We need the base that carries a battery's circuit board in a disk controller and holds it to the controller's only fixing point. Quantity: 50,000 a year.

Datum: the thumbscrew's axis, on the flat tray; "ahead" is towards the plug.
- The tray's guides are 40 mm apart.
- On the axis stands a round standoff, 4.5 mm across and 7.9 mm high. The thumbscrew's ferrule rests on it with a collar 0.4 mm thick, which lies against the underside of your part. The ferrule's shank is 6.2 mm across.
- The board is 34 mm wide and runs from 7.5 to 133 mm ahead, its underside 4 mm above the tray. Three standoffs carry it, pressed into 5.4 mm holes: one 15.5 mm ahead on the centre line, two 115.5 mm ahead and 10.7 mm to each side.

To unplug, everything slides back at least 3 mm before it lifts out. A hand may push the knob with 40 N, 26.5 mm above the tray. The air is dry, up to 40 °C.

The base must lie flat under the board and still reach over a 7.9 mm standoff. One galvanised steel sheet with two bends does both. With the 0.4 mm collar, the tab's underside comes to 8.3 mm.

The riser has little room: the board ends 7.5 mm ahead of the axis, and the standoff needs 3 mm of slide. I put it from 5.8 to 7.0 mm ahead. That leaves 0.5 mm to the board and 3.2 mm of slide before the upper bend meets the standoff.

The knob's load gives 40 x 25.9 = 1,036 N mm at the lower bend. In 1.2 mm sheet, 27 mm wide, that is 160 MPa, close to yield and to be tested; 0.8 mm would see about 360 MPa.

At this volume a progressive die pays, with two 4 mm holes as strip pilots. The inner bend radius is 1.2 mm. The full 39.5 mm width stops 0.6 mm before the bend, so only the tab is bent. Chamfers at the nose lead into the guides.

The model, in CadQuery:

```python
"""Carrier. z = 0 is the tray; y = 0 lies 60 mm ahead of the thumbscrew's axis, and -y points ahead, to the plug."""

import cadquery as cq

SHEET, BEND_R = 1.2, 1.2
CARRIER_W, CARRIER_FRONT, CARRIER_REAR = 39.5, -67, 51.2
LEAD_X, LEAD_Y = 3, 2.5
TAB_W, TAB_END, TAB_R = 27, 66.5, 5
RISER_Y = 53  # face of the riser that looks at the board
TAB_TOP = 9.5
CORNER_R = 0.6
PILOT_D, PILOT_YS = 4, (-25, 25)  # strip pilots
STANDOFF_D = 5.4
SCREWS = [(-10.7, -55.5), (10.7, -55.5), (0, 44.5)]
THUMB_Y = 60
SHANK_D = 6.2


def carrier_outline(end):
    """Half of the carrier's outline as (x, y), with the tab ending at y = end."""
    half = CARRIER_W / 2
    return [(half - LEAD_X, CARRIER_FRONT), (half, CARRIER_FRONT + LEAD_Y), (half, CARRIER_REAR),
            (TAB_W / 2, CARRIER_REAR), (TAB_W / 2, end)]


def mirrored(half):
    return half + [(-x, y) for x, y in reversed(half)]


def edge_at(y, z):
    return cq.selectors.NearestToPointSelector((0, y, z))


riser_back, tab_under = RISER_Y + SHEET, TAB_TOP - SHEET

outline = (
    cq.Workplane("XY")
    .polyline(mirrored(carrier_outline(TAB_END)))
    .close()
    .extrude(TAB_TOP)
    .edges("|Z except >Y")
    .fillet(CORNER_R)
    .edges("|Z and >Y")
    .fillet(TAB_R)
)

part = (
    cq.Workplane("YZ")
    .polyline([
        (CARRIER_FRONT, 0), (riser_back, 0), (riser_back, tab_under), (TAB_END, tab_under),
        (TAB_END, TAB_TOP), (RISER_Y, TAB_TOP), (RISER_Y, SHEET), (CARRIER_FRONT, SHEET),
    ])
    .close()
    .extrude(CARRIER_W / 2, both=True)
    .edges(edge_at(RISER_Y, SHEET) + edge_at(riser_back, tab_under))
    .fillet(BEND_R)
    .edges(edge_at(riser_back, 0) + edge_at(RISER_Y, TAB_TOP))
    .fillet(BEND_R + SHEET)
    .intersect(outline)
)

standoffs = cq.Workplane("XY").pushPoints(SCREWS).circle(STANDOFF_D / 2).extrude(TAB_TOP)
pilots = cq.Workplane("XY").pushPoints([(0, y) for y in PILOT_YS]).circle(PILOT_D / 2).extrude(TAB_TOP)
shank = cq.Workplane("XY").center(0, THUMB_Y).circle(SHANK_D / 2).extrude(TAB_TOP)

result = part.cut(standoffs).cut(pilots).cut(shank)
```
